A toy scorpion's left pincer hangs on its front leg by this piece and is swung sideways by hand through 124°. The leg offers an upright bar of 2.6 mm in a slot 4.2 mm high that is closed 3.1 mm behind the bar's axis; the pincer's two shells meet the piece at faces 3.8 mm apart, and the lower one has two 2.4 mm posts, one 13.1 mm ahead of the bar and 2.2 mm inward, the other 9.5 mm ahead and 4.5 mm outward. The pincer weighs 6 g with its centre some 30 mm ahead of the bar, it has to keep its angle while the toy walks and come off without tools, and the yearly need is 200,000.

Since the bar is upright, gravity doesn't turn the pincer; the joint only has to resist the jolts of walking. A friction clip in moulded ABS does that without a further piece.

The plate is 3.8 mm thick, so the shells close on it, and 0.2 mm remains above and below in the leg's slot. The rear end is an eye of 2.52 mm on the 2.6 mm bar, in a round of 5.4 mm that clears the slot's end by 0.4 mm. Its throat is 2.24 mm and opens to the rear, so the pincer snaps on from the front. A slit 1.6 mm wide and 3.8 mm long frees the jaws.

Two holes take the shell's posts. Two posts fix the angle, where one would let the pincer turn. Each hole has three ribs in its lower half that grip the post, and clears it above. A 3 mm hole lies ahead of the slit. The plate is drafted both ways from its middle, where the mould parts.

The model, in build123d:

```python
"""Thigh left."""

import math
from functools import cache
from build123d import *

DRAFT = 1
RIB_DRAFT = 0.6
PLAY, TIGHT = 0.2, 0.08  # on the diameter of a running fit, and of a clip or crush fit
SLIP, RIB_L = 0.04, 1  # a pin slips into its drafted socket and crushes three thin ribs over this length, so that a thumb closes it
BARB, SLIT, LEAD = 0.36, 1.6, 0.3  # a clip's throat under its bar, the slit that lets its jaws spring, and a pin's lead-in
PLUG_D = 2.6  # the leg's bar
HIP_AT = (-3, 23)
THIGH_POSTS, THIGH_PIN, THIGH_T, THIGH_RELIEF = [(-5.2, 9.9), (1.5, 13.5)], 2.4, 3.8, 3.8  # inside the pincer
THIGH = [(-7.2, 8), (-5, 7.2), (3.4, 11.8), (4.1, 14), (3.2, 15.7), (0.6, 17.8), (-0.6, 22.4), (-5.4, 22.4), (-7.6, 16), (-8.2, 10.4)]
CUT = Mode.SUBTRACT


def turned(point, angle, about=(0, 0)):
    c, s = math.cos(math.radians(angle)), math.sin(math.radians(angle))
    return about[0] + c * point[0] - s * point[1], about[1] + s * point[0] + c * point[1]


def heading(a, b):
    return math.degrees(math.atan2(b[1] - a[1], b[0] - a[0]))


def lean(height, angle=DRAFT):
    return abs(height) * math.tan(math.radians(angle))


def inset(outline, by):
    """The outline with each side moved in."""
    sides = list(zip(outline, outline[1:] + outline[:1]))
    way = math.copysign(1, sum(a[0] * b[1] - a[1] * b[0] for a, b in sides))
    normals = [turned((0, way), heading(a, b)) for a, b in sides]
    mitres = [(m[0] + n[0], m[1] + n[1], 1 + m[0] * n[0] + m[1] * n[1]) for m, n in zip(normals[-1:] + normals, normals)]
    return [(x + by * u / k, y + by * v / k) for (x, y), (u, v, k) in zip(outline, mitres)]


def ring(outline, z, corner=0):
    wire = Wire.make_polygon([(x, y, z) for x, y in outline])
    if not corner:
        return wire
    edges, ends = [], []
    for a, b, c in zip(outline[-1:] + outline, outline, outline[1:] + outline[:1]):
        a, b, c = Vector(*a, z), Vector(*b, z), Vector(*c, z)
        back = min(corner, (a - b).length * 0.4, (c - b).length * 0.4)
        ends.append((b + (a - b).normalized() * back, b + (c - b).normalized() * back, b - a))
    for (start, end, way), (following, _, _) in zip(ends, ends[1:] + ends[:1]):
        edges += [Edge.make_tangent_arc(start, way, end), Edge.make_line(end, following)]
    return Wire(edges)


def hull(levels, corner=0, ruled=True):
    """A loft through outlines, each given with its height."""
    return Solid.make_loft([ring(outline, z, corner) for z, outline in levels], ruled)


def slab(outline, z0, z1, bevel=0, wall=0, draft=DRAFT, corner=0):
    """A block that narrows from z0 to z1, its far edge bevelled. With wall: the room inside it, open at z0."""
    way = math.copysign(1, z1 - z0)
    top, bevel = z1 - way * wall, max(bevel - 0.6 * wall, 0)
    levels = [(z0 - way * bool(wall), wall - lean(bool(wall), draft)), (top - way * bevel, wall + lean(top - way * bevel - z0, draft))]
    levels += [(top, levels[1][1] + bevel)] * bool(bevel)
    return hull([(z, inset(outline, by)) for z, by in levels], corner)


def plate(outline, thickness, bevel=0):
    """A block that is drafted both ways from its middle."""
    steps = [(thickness / 2 - bevel, lean(thickness / 2))] + [(thickness / 2, lean(thickness / 2) + bevel)] * bool(bevel)
    return hull([(z, inset(outline, by)) for z, by in [(-z, by) for z, by in steps[::-1]] + [(0, 0)] + steps])


def post(at, d, z0, z1, draft=DRAFT):
    """A boss or core pin, d across at z0 and narrowing toward z1."""
    foot = Plane((*at, z0), x_dir=(1, 0, 0), z_dir=(0, 0, z1 - z0))
    return Solid.make_cone(d / 2, d / 2 - lean(z1 - z0, draft), abs(z1 - z0), foot) if draft else Solid.make_cylinder(d / 2, abs(z1 - z0), foot)


def lathe(profile, at, z0, z1):
    foot = Plane((*at, z0), x_dir=(1, 0, 0), z_dir=(0, 0, z1 - z0))
    return foot * Solid.revolve(Face(Wire.make_polygon([(r, 0, z) for r, z in profile])), 360, Axis.Z)


def socket(at, d, z0, z1, draft=0):
    """A hole with a lead-in at its mouth, z0."""
    high = abs(z1 - z0)
    return lathe([(0, 0), (d / 2 + LEAD / 2, 0), (d / 2, LEAD), (d / 2 - lean(high, draft), high), (0, high)], at, z0, z1)


def gripper(at, d, z0, z1, pin=None, grip=RIB_L):
    """A socket for a pin of d that enters so far. Three thin ribs without draft run down to z1, and the last of the pin's shank crushes them over grip."""
    deep, tip, foot = abs(z1 - z0), (d - TIGHT) / 2, d / 2 + PLAY
    start = deep - grip if pin is None else pin - LEAD - grip
    rib = [(tip, 0), (foot, tip - foot), (foot, foot - tip)]
    ribs = [slab([turned(p, angle, at) for p in rib], z0 + math.copysign(max(start, LEAD), z1 - z0), z1, draft=0) for angle in (90, 210, 330)]
    return socket(at, d + SLIP + 2 * lean(deep, RIB_DRAFT), z0, z1, RIB_DRAFT).cut(*ribs)


def slot(at, length, width, angle, z0, z1, draft=DRAFT):
    """An oblong, of these sizes at z0 and narrowing toward z1."""
    with BuildSketch(Plane((*at, z0), x_dir=(*turned((1, 0), angle), 0), z_dir=(0, 0, z1 - z0))) as oblong:
        SlotOverall(length, width)
    return Solid.extrude_taper(oblong.sketch.face(), (0, 0, z1 - z0), draft) if draft else Solid.extrude(oblong.sketch.face(), (0, 0, z1 - z0))


def clip(at, d, angle, reach, z0, z1, relief=0, slit=SLIT):
    """The eye of a friction hinge on a bar of d: tight on it, behind a throat that opens toward angle, and slit back to relief."""
    neck, flare = (d - BARB) / 2, lean(min(reach, d), 8)
    mouth = [turned(p, angle, at) for p in [(0, -neck), (d / 4, -neck), (reach, -neck - flare), (reach, neck + flare), (d / 4, neck), (0, neck)]]
    slits = [slot(turned((-relief / 2, 0), angle, at), relief, slit, angle, z0, z1, 0)] if relief else []
    return post(at, d - TIGHT, z0, z1, 0).fuse(slab(mouth, z0, z1, draft=0), *slits)


@cache
def make_thigh_left():
    """Two eyes on the pincer's posts, and a clip on the leg's bar. X runs outward, Y rearward and Z up from the plate's middle; the bar's axis is at HIP_AT, not at the origin."""
    with BuildPart() as thigh:
        add([plate(THIGH, THIGH_T), post(HIP_AT, 5.4, 0, THIGH_T / 2), post(HIP_AT, 5.4, 0, -THIGH_T / 2)])
        add(clip(HIP_AT, PLUG_D, 90, 3.2, -THIGH_T, THIGH_T, THIGH_RELIEF), mode=CUT)
        add([hole for at in THIGH_POSTS for hole in (gripper(at, THIGH_PIN, -THIGH_T / 2, 0), post(at, THIGH_PIN + SLIP, 0, THIGH_T, -RIB_DRAFT))], mode=CUT)
        add(post((-3.2, 16.8), 3, -THIGH_T, THIGH_T, 0), mode=CUT)
    return thigh.part


result = make_thigh_left()
```
